- Five of these hold the lid on the round, sealed motor case of a pool robot: 200,000 a year. Pushed on by hand; removable for service.
- Datum: the case's axis, with radii in mm. At each clip the flanges of case and lid reach out to radius 92 and make a stack 7.5 thick.
- Ridges 1.1 high stand on both outer faces from radius 85 to 91.9, so the stack is 9.7 there.
- End stops on the flanges leave 16.6 along the rim.
- A hoop on the lid begins inside radius 80.6.
- The seal is radial and needs no clamping force. It tolerates about 3.6 of lift.
- Load: warm air inside, about 32 N per clip for hours; a leak test at 0.5 bar, 186 N per clip for a short time. At depth the water presses the lid on.
- Chlorinated water.

The clip is a C in acetal, which springs repeatedly and does not rust. Pool chlorine slowly attacks it, so clips that have chalked or cracked are replaced at service. It is 16 mm long, 0.3 mm short of each end stop, with a 2 mm back.

The jaws close toward their tips and pinch each ridge by 0.25 mm, so the lid does not rattle. Barbs at the tips drop behind the ridges at radius 85 and keep the clip from working outward. Their sloping noses spread the jaws as it is pushed on, and end at 81.2, clear of the hoop.

The leak test is the hard case. If 186 N stayed at the tips, 7 mm from the back, the 1.7 mm jaw roots would see about 170 N/mm², too much for acetal. As the jaws open, contact moves toward the back and the lever shrinks, at the price of some lift. The seal allows 3.6 mm; the test has to prove it.

The two inside corners, where the jaws meet the back, have a radius of 0.4 mm. The jaws bend most there, and acetal cracks from sharp notches. The radius clears the ridges' outer edges by only 0.02 mm. A clip that touches them sits a few hundredths further out, for which the barbs have 0.15 mm.

The mould parts across the middle of the clip's length, with 0.5° each way.

CAD program (FreeCAD, mm):

```python
"""Case clip. X points away from the case, Y up, Z along the rim. The origin lies at radius 92 from the case's axis, in the middle of the stack and of the clip's length. The jaws close toward their tips and pinch the ridges."""

import math
import FreeCAD as App
import Part
from FreeCAD import Vector

SIDES = (-1, 1)
CASE_RIM = 131
CASE_WALL = 3
CASE_FLANGE = 85
CLIP_R = 92


def tan(degrees):
    return math.tan(math.radians(degrees))


def both(half):
    """An outline from its +Y half."""
    return [*half, *((p[0], -p[1], *p[2:]) for p in reversed(half) if p[1])]


def inset(points, by):
    """The outline (x, y[, corner radius]) moved inward."""
    flat = [Vector(p[0], p[1], 0) for p in points]
    turn = math.copysign(1, sum(a.cross(b).z for a, b in zip(flat, flat[1:] + flat[:1])))
    moved = []
    for k, p in enumerate(flat):
        a, b = (p - flat[k - 1]).normalize(), (flat[(k + 1) % len(flat)] - p).normalize()
        q = p + Vector(-a.y - b.y, a.x + b.x, 0) * (turn * by / (1 + a.dot(b)))
        r = points[k][2] if len(points[k]) > 2 else 0
        moved.append((q.x, q.y, r and max(r - by * turn * math.copysign(1, a.cross(b).z), 0.3)))
    return moved


def sketch(points, height=0):
    """A closed wire from corners (x, y[, radius]), at a height."""
    flat, corners = [Vector(p[0], p[1], height) for p in points], []
    for k, p in enumerate(flat):
        r = points[k][2] if len(points[k]) > 2 else 0
        if r:
            a, b = (flat[k - 1] - p).normalize(), (flat[(k + 1) % len(flat)] - p).normalize()
            half = math.acos(max(-1, min(1, a.dot(b)))) / 2
            reach = r / math.tan(half)
            middle = p + (a + b).normalize() * (r / math.sin(half) - r)
            corners.append((p + a * reach, middle, p + b * reach))
        else:
            corners.append((p,))
    edges = []
    for corner, following in zip(corners, corners[1:] + corners[:1]):
        if len(corner) > 1:
            edges.append(Part.Arc(*corner).toShape())
        edges.append(Part.LineSegment(corner[-1], following[0]).toShape())
    return Part.Wire(edges)


def pad(points, start, end, draft):
    """Extrudes an outline from start to end; it shrinks on the way by the draft."""
    return Part.makeLoft([sketch(points, start), sketch(inset(points, abs(end - start) * tan(draft)), end)], True, True)


CASE_UNDER = CASE_RIM - 4.5
LID_TOP = CASE_RIM + CASE_WALL
RIDGE, CLIP_HALF, CLIP_PINCH = 1.1, 8, 0.25

half, reach = (LID_TOP - CASE_UNDER) / 2 + RIDGE, CASE_FLANGE - CLIP_R
barb = half - RIDGE + 0.05
# The jaws bend most at their inside corners with the back: the radius of 0.4 there takes away the sharp notch and just clears the ridges
jaw = [(0.1, half + 0.1, 0.4), (reach - 0.15, half - CLIP_PINCH), (reach - 0.15, barb), (reach - 1.2, barb), (reach - 3.8, half + 0.7), (reach - 3.8, half + 1.8), (2.1, half + 1.8, 1.5)]
lower, upper = [pad(both(jaw), 0, s * CLIP_HALF, 0.5) for s in SIDES]

result = lower.fuse(upper)
Part.show(result)
```
